- Top of a drone motor's rotor: joins magnet ring, shaft and propeller, keeps rain and spray out from above, and should help to cool the windings.
- Datum: the propeller's seat, z up.
- Propeller: hub 35 mm across, four M3 screws on a 25 mm circle. Its two blade screws have heads 9.5 mm across, 33 mm from the axis, that hang down to z -2.75 and turn with the cap.
- Shaft: 15.04 mm across, put in from above; its 18 mm head lies between z -1.5 and -0.3.
- Magnet ring: glued on, 88 mm outside, 84.8 mm bore, top at z -10; magnets start at z -13.
- Standing still inside: windings 77 mm across up to z -10, bearing housing 44 mm across up to z -11.5.
- 154 N of thrust upward, 6 N m, up to 5,100 rpm.
- Make 1,200 a year.

At 5,100 rpm the ring, shaft and propeller must run true to each other, so their seats are turned on one 6061 piece. The 15 mm bore grips the shaft with 0.04 mm of press. A ledge under the shaft's head takes the thrust, so the press fit doesn't have to.

A spigot 84.75 mm across and 2.6 mm deep centres the magnet ring. The web is 3 mm thick at the rim and 4.5 mm at the hub, where it rises to 7 mm for the M3 threads. Peak torque loads each screw with 6 / 0.0125 / 4 = 120 N.

The top is closed. Twelve radial slots, 12 mm wide, are milled in the underside and leave twelve vanes between them. They throw warm air out through 3 mm high gaps above the magnet ring, while the 91 mm rim overhangs those gaps. The vanes pass 1 mm above the windings.

The part in FreeCAD (millimetres):

```python
"""Bell cap. The propeller's seat, the brief's datum, is at z = 67 here."""

import math
import FreeCAD as App
import Part
from FreeCAD import Vector


def sin(degrees):
    return math.sin(math.radians(degrees))


def cos(degrees):
    return math.cos(math.radians(degrees))


def bolt_circle(diameter, count=4, start=45):
    return [(diameter / 2 * cos(start + 360 * k / count), diameter / 2 * sin(start + 360 * k / count)) for k in range(count)]


def turned(profile):
    """Revolves (diameter, height) corners about the z axis."""
    points = [Vector(diameter / 2, 0, height) for diameter, height in profile]
    half = Part.Face(Part.makePolygon(points + points[:1]))
    return half.revolve(Vector(0, 0, 0), Vector(0, 0, 1), 360)


HUB_Z = 67
HUB_D = 35
HUB_SCREWS = bolt_circle(25)
RING_D = 88
RING_BORE = 84.8
RING_Z = (29, 57)
BELL_D, BELL_UNDER, BELL_RIM, BELL_CONE, BELL_SPIGOT = 91, 60, 63, 64.5, 2.6
FAN_VANES, FAN_GAP, FAN_EYE, FAN_Z = 12, 12, 56, 58  # vanes under the cap draw air up through the stator and throw it out under the rim
SHAFT_SEAT = 15
SHAFT_HEAD = 18
SHAFT_HEAD_Z = 65.5


def bell_section(stock=0):
    """stock is left in the shaft's seat for reaming."""
    spigot, foot = RING_BORE - 0.05, RING_Z[1] - BELL_SPIGOT
    return [(SHAFT_SEAT - stock, BELL_UNDER), (FAN_EYE, BELL_UNDER), (FAN_EYE, FAN_Z), (spigot - 4, FAN_Z), (spigot - 4, foot), (spigot - 0.6, foot), (spigot, foot + 0.3), (spigot, RING_Z[1]),
            (RING_D, RING_Z[1]), (RING_D, BELL_UNDER), (BELL_D, BELL_UNDER), (BELL_D, BELL_RIM - 0.6), (BELL_D - 1.2, BELL_RIM), (HUB_D, BELL_CONE), (HUB_D, HUB_Z),
            (SHAFT_HEAD + 0.6, HUB_Z), (SHAFT_HEAD + 0.6, SHAFT_HEAD_Z), (SHAFT_SEAT + 0.8, SHAFT_HEAD_Z), (SHAFT_SEAT - stock, SHAFT_HEAD_Z - 0.4 - stock / 2)]


cap = turned(bell_section())
holes = [Part.makeCylinder(3 / 2, HUB_Z - BELL_UNDER, Vector(x, y, BELL_UNDER)) for x, y in HUB_SCREWS]
cap = cap.cut(holes)
gap = Part.makeBox(BELL_D / 2, FAN_GAP, BELL_UNDER - RING_Z[0], Vector(FAN_EYE / 2 - 3, -FAN_GAP / 2, RING_Z[0]))
gaps = [gap.rotated(Vector(0, 0, 0), Vector(0, 0, 1), 360 * k / FAN_VANES) for k in range(FAN_VANES)]
cap = cap.cut(gaps).removeSplitter()

result = cap
Part.show(result)
```
